Bathroom users will know this lock only by its knob, often with wet hands. It must pass on 1.2 Nm to a brass shaft.

Datum: the shaft's shoulder, on which the knob seats, 0.4 mm clear of the housing. From there the stem is 7.92 mm in diameter and 14 long, with a 0.4 mm radius at its root. It has a flat 3.2 mm from the axis, running from 6 to 12 mm. An M5 × 6 flat-point set screw bears on the flat and must not stand out where fingers grip.

Stay within 22 mm across and 29 mm from the shoulder. The look is dark metal, to match door handles, and it sees steam and cleaning sprays. Make 20,000 a year.

At 20 mm across, thumb and finger each supply 60 N for the full 1.2 Nm, so the surface has to grip. I turn the knob from C360 brass bar and roll a diamond knurl about 0.3 mm deep, with 70 diamonds round. Wet grip still needs a trial. Black nickel gives the colour.

The length is 26.5 mm. A smooth 18 mm collar, 4 long, at each end lets the knurling wheels run out.

The bore is 8 mm, reamed 16 deep, so the 14 mm stem never bottoms. Beyond it there is only the drill's point, and the outer end stays closed. A 0.4 mm chamfer at the mouth clears the stem's root radius.

The M5 hole is 9 mm from the seat, the middle of the flat. On a flat 3.2 from the axis, the 6 mm screw ends at 9.2, half a millimetre below the knurl's roots.

The part in CadQuery (millimetres):

```python
"""Knob."""

from math import pi, radians, tan
import cadquery as cq

EDGE = 0.4
ROOT_R = 0.4
KNOB_D = 20
KNOB_L = 26.5
COLLAR_D, COLLAR_L = 18, 4  # a smooth collar at each end of the knurled grip
GRIP_L = KNOB_L - 2 * COLLAR_L
KNURL_TEETH, KNURL_ROW, KNURL_DEPTH, KNURL_FLOOR = 70, 1.25, 0.3, 0.1  # diamonds a row, rows apart, 90 degree grooves
KNOB_BORE_D, KNOB_BORE_DEPTH = 8, 16
SET_D = 5
SET_AT = 9
POINT_ANGLE = 118
POINT_SLOPE = tan(radians(POINT_ANGLE / 2))


def knurl():
    """Staggered rows of diamonds on a core; the knob's outline trims them."""
    root, foot = KNOB_D / 2 - KNURL_DEPTH, 0.03  # the foot of each diamond lies in the core
    across = pi * root / KNURL_TEETH
    share = 1 - (KNURL_FLOOR / 2 - foot) / across
    diamond = (
        cq.Workplane("YZ")
        .workplane(offset=root - foot)
        .polyline([(share * across, 0), (0, share * KNURL_ROW), (-share * across, 0), (0, -share * KNURL_ROW)])
        .close()
        .extrude(KNURL_DEPTH, taper=45)
        .val()
    )
    diamonds = [
        diamond.moved(cq.Location((0, 0, COLLAR_L + k * KNURL_ROW), (0, 0, 1), (k + 2 * i) * 180 / KNURL_TEETH))
        for k in range(int(GRIP_L / KNURL_ROW) + 2)
        for i in range(KNURL_TEETH)
    ]
    core = cq.Workplane("XY").circle(root).extrude(KNOB_L + KNURL_ROW)
    return cq.Workplane(obj=core.val().fuse(*diamonds))


def is_root(edge):
    """The circles where the collars meet the grip."""
    return abs(edge.radius() - COLLAR_D / 2) < 0.01 and EDGE < edge.Center().z < KNOB_L - EDGE


knob = (
    cq.Workplane("XZ")  # the bore ends in the drill's point
    .polyline([
        (KNOB_BORE_D / 2, 0),
        (COLLAR_D / 2, 0),
        (COLLAR_D / 2, COLLAR_L),
        (KNOB_D / 2, COLLAR_L),
        (KNOB_D / 2, COLLAR_L + GRIP_L),
        (COLLAR_D / 2, COLLAR_L + GRIP_L),
        (COLLAR_D / 2, KNOB_L),
        (0, KNOB_L),
        (0, KNOB_BORE_DEPTH + KNOB_BORE_D / 2 / POINT_SLOPE),
        (KNOB_BORE_D / 2, KNOB_BORE_DEPTH),
    ])
    .close()
    .revolve(360, (0, 0), (0, 1))
)
knob = knob.edges("%CIRCLE").filter(is_root).fillet(ROOT_R)
knob = knob.edges(cq.selectors.RadiusNthSelector(-1)).chamfer(EDGE)
knob = knob.edges("<Z or >Z").chamfer(EDGE)

set_hole = cq.Workplane("XZ").center(0, SET_AT).circle(SET_D / 2).extrude(KNOB_D / 2)
knob = knob.cut(set_hole)

result = knob.intersect(knurl(), clean=False)
```
